An engraver's electronics sit in a box on the front of its frame. You design the cover; the back plate exists. Datum: the box's lower left rear corner, on the plate's rear face, x right, z up, depth forward.

- Plate: 215 x 109 x 1.5 mm behind the cover, and an ear that reaches left to x -30 and down to z -7. M3 screws come from behind at x 14 and 201, z 32 and 63.
- Circuit board: 125 x 76 x 1.6 mm, upright, its back turned to the front wall and 29 mm forward. M3 fixings at x 8.6 and 121.6, z 13.5 and 80.5, reached from the rear.
- Left end: power jack at z 23, USB at z 39, card at z 59; their middles are 21.1, 21.8 and 26.2 mm forward.
- Top: two 16 mm push buttons at x 150 and 185, 15 mm forward. The second is the emergency stop and takes a 100 N blow. Two plate studs at x 175 and 195 reach 6.5 mm forward, their tops at z 107.8.
- A screen's lead enters the top near the left.

A fan in the plate needs airflow. Hands brush the front edges. 3,000 a year.

One blank of 1 mm DC01, laser cut, folded and powder coated, makes the top, bottom, front and both ends. No press tool is needed at this volume. The front face stands 35 mm forward, which leaves 5 mm between its front wall and the board for welded threaded bushes.

The top meets the front and both ends in 9 mm bevels, mitred at the corners, so hands meet blunt edges at every fold. Cut straight, each end bevel would run out at its lower front corner in a bare 55-degree tip, 0.3 mm proud of the rounded corner below it, which can scratch a hand. Both tips are therefore rounded to a 2 mm radius in the blank; that takes 2.4 mm off each, and neither stands proud of the corner. Each end has a lip folded in behind, from z 25 to 70, with holes for clinch nuts. The fixing screws therefore stay out of sight, and the board passes between the lips.

The underside of the top is at z 108, 0.2 mm above the studs. A blow on the stop bends the sheet's rear edge that far; the studs and the front wall then share it.

Sixteen slots in the bottom and six louvres in each end bevel let the fan's air through. The button holes are 16.2 mm; an 11 x 2.6 mm slot takes the screen's lead.

The part in CadQuery (millimetres):

```python
"""Box cover. The top is bevelled to the front and to both ends; the three bevels meet in mitres.

The origin is the brief's datum, but y runs to the rear: a depth forward is a negative y."""

import math
import cadquery as cq

Z = cq.Vector(0, 0, 1)
CLINCH = {3: (4.2, 6.3, 1.5), 4: (5.4, 7.9, 2)}  # clinch nuts, for threads in thin sheet: hole, across, high
BOX_L = 215
BOX_H = 109
BOX_DEEP = 35
BOX_BEVEL = 9
BOX_T = 1
BACK_T = 1.5
BOX_LIP, BOX_LIP_Z = 19, (25, 70)
LOUVRES, LOUVRE_PITCH, LOUVRE_W, LOUVRE_ENDS, BOX_SEAM = 6, 4.1, 1.5, (3.4, 10.4), 0.2  # in the bevel of each end, parallel to its mitre; their ends are measured down the slope
SCREEN_SLOT = ((40.5, -16.5), 11, 2.6)  # for the lead of a screen that is sold apart: middle, length, width
BOX_SCREWS = [(x, z) for x in (14, BOX_L - 14) for z in (32, 63)]
STOP_X, POWER_X, BUTTON_Y, BUTTON_HOLE = 185, 150, -15, 16.2
BOARD_T = 1.6
BOARD_LIFT = 5
BOARD_Y = BOX_T + BOARD_LIFT - BOX_DEEP
PORTS = {"jack": (23, 6.3, 10, 10), "usb": (39, 5.6, 13, 12), "card": (59, 1.2, 13, 2.4)}  # height, lift off the board, length and width of its window


def block(x, y, z):
    """A box between two values on each axis."""
    middle = (sum(x) / 2, sum(y) / 2, sum(z) / 2)
    return cq.Workplane("XY", origin=middle).box(abs(x[1] - x[0]), abs(y[1] - y[0]), abs(z[1] - z[0]))


def outline(plane, height, *corners):
    """A closed outline at a height above the plane; a corner is (u, v) or, if it is rounded, (u, v, radius)."""
    wire = cq.Workplane(plane).workplane(offset=height).moveTo(*corners[0][:2])
    for a, b, c in zip(corners, corners[1:], corners[2:] + corners[:1]):
        radius = b[2] if len(b) > 2 else 0
        if radius:
            p = cq.Vector(*b[:2])
            back = (cq.Vector(*a[:2]) - p).normalized()
            on = (cq.Vector(*c[:2]) - p).normalized()
            reach = radius / math.tan(back.getAngle(on) / 2)
            wire = wire.lineTo(*(p + back * reach).toTuple()[:2])
            wire = wire.tangentArcPoint((p + on * reach).toTuple()[:2], relative=False)
        else:
            wire = wire.lineTo(*b[:2])
    return wire.close()


def bent(t, r, *points):
    """Section of a sheet t thick whose middle runs through the points; each corner is bent to the inside radius r."""
    ways = [(cq.Vector(*b) - cq.Vector(*a)).normalized() for a, b in zip(points, points[1:])]
    left, right = [], []
    for p, a, b in zip(points, ways[:1] + ways, ways + ways[-1:]):
        out = Z.cross(a + b) * (t / 2 / (1 + a.dot(b)))
        turn = round(a.cross(b).z, 6)
        left.append((p[0] + out.x, p[1] + out.y, r + t * (turn < 0) if turn else 0))
        right.append((p[0] - out.x, p[1] - out.y, r + t * (turn > 0) if turn else 0))
    return right + left[::-1]


t, h, steep = BOX_T, BOX_T / 2, math.sqrt(2)
front, top, rear, knee = h - BOX_DEEP, BOX_H - h, -BACK_T, BOX_BEVEL - h * (2 - steep)
ridge, eaves, slope = BOX_BEVEL - BOX_DEEP, BOX_H - BOX_BEVEL, BOX_BEVEL * steep
zone, inset = 2 * t * math.tan(math.pi / 8), (t + BOX_SEAM) / steep  # a bevel's bend reaches this far from its edge; its inner face keeps clear of the mitre

section = bent(t, t, (rear, h), (front, h), (front, top - knee), (front + knee, top), (rear, top))
part = outline("YZ", t + BOX_SEAM, *section).extrude(BOX_L - 2 * (t + BOX_SEAM))

for x, s in ((0, 1), (BOX_L, -1)):
    peak = cq.Vector(x + s * BOX_BEVEL, ridge, BOX_H)  # of the mitre; on both bevels, x runs down the slope from here
    front_bevel = cq.Plane(origin=peak, xDir=(0, -1, -1), normal=(0, -1, 1))
    end_bevel = cq.Plane(origin=peak, xDir=(-s, 0, -1), normal=(-s, 0, 1))

    mitre = [(u, s * v) for u, v in ((-t, zone), (zone, zone), (zone, inset - zone / steep), ((BOX_BEVEL + inset - 2 * t) * steep, 2 * t - BOX_BEVEL),
                                     (slope + 2 * t, 2 * t - BOX_BEVEL), (slope + 2 * t, -BOX_BEVEL), (-t, -BOX_BEVEL))]
    part = part.cut(outline(front_bevel, -3 * t, *mitre).extrude(4 * t))
    part = part.cut(block((x, peak.x + s * zone), (ridge, 0), (eaves, BOX_H)))
    section = bent(t, t, (peak.x + s * 2 * t, top), (x + s * (h + knee), top), (x + s * (h + knee - t), top - t))
    part = part.union(outline("XZ", -rear, *section).extrude(rear - ridge - zone - h))

    middle = sum(LOUVRE_ENDS) / 2
    louvres = [(middle, -s * (rear - ridge - k * LOUVRE_PITCH - middle / steep)) for k in range(LOUVRES)]
    louvre_l = (LOUVRE_ENDS[1] - LOUVRE_ENDS[0]) * math.hypot(1, 1 / steep) + LOUVRE_W
    flap = (
        outline(
            end_bevel, -t,
            (zone, -s * (rear - ridge)),
            (slope, -s * (rear - ridge)),
            (slope, -s * (inset - BOX_BEVEL), 2),  # its free tip, which hands brush
            (zone, -s * (inset - zone / steep)),
        )
        .pushPoints(louvres)
        .slot2D(louvre_l, LOUVRE_W, s * math.degrees(math.atan(1 / steep)))
        .extrude(t)
    )
    part = part.union(flap)

    part = part.cut(block((x, x + s * 2 * t), (-BOX_DEEP, front + h), (2 * t, eaves)))
    section = bent(t, t, (x + s * 2.5 * t, front), (x + s * h, front), (x + s * h, front + 2.5 * t))
    part = part.union(outline("XY", 3 * t, *section).extrude(eaves - zone - 4 * t))

    end_wall = [
        (front + 2.5 * t, 0), (rear, 0), (rear, BOX_LIP_Z[0] - t), (rear - 3 * t, BOX_LIP_Z[0] - t),
        (rear - 3 * t, BOX_LIP_Z[1] + t), (rear, BOX_LIP_Z[1] + t), (rear, eaves - t), (front + 2.5 * t, eaves - t),
    ]
    part = part.union(outline("YZ", x, *end_wall).extrude(s * t))
    section = bent(t, t, (x + s * h, rear - 3 * t), (x + s * h, rear - h), (x + s * BOX_LIP, rear - h))
    part = part.union(outline("XY", BOX_LIP_Z[0], *section).extrude(BOX_LIP_Z[1] - BOX_LIP_Z[0]))

for z, lift, length, width in PORTS.values():
    port = cq.Workplane("XY", origin=(t / 2, BOARD_Y + BOARD_T + lift, z)).box(t, width, length)
    part = part.cut(port.edges("|X").fillet(0.5))

screen_slot = (
    cq.Workplane("XY", origin=(*SCREEN_SLOT[0], BOX_H - t / 2))
    .box(SCREEN_SLOT[2], SCREEN_SLOT[1], t)
    .edges("|Z")
    .fillet(0.5)
)
part = part.cut(screen_slot)

outlets = (
    cq.Workplane("XY", origin=(BOX_L / 2, -BOX_DEEP / 2, 0))
    .rarray(8, 1, 16, 1)
    .slot2D(18, 3, 90)
    .extrude(t)
)
part = part.cut(outlets)

screws = (
    cq.Workplane("XZ", origin=(0, -BACK_T, 0))
    .pushPoints(BOX_SCREWS)
    .circle(CLINCH[3][0] / 2)
    .extrude(BOX_T)
)
buttons = (
    cq.Workplane("XY", origin=(0, 0, BOX_H))
    .pushPoints([(x, BUTTON_Y) for x in (STOP_X, POWER_X)])
    .circle(BUTTON_HOLE / 2)
    .extrude(-BOX_T)
)
part = part.cut(screws).cut(buttons)

result = part
```
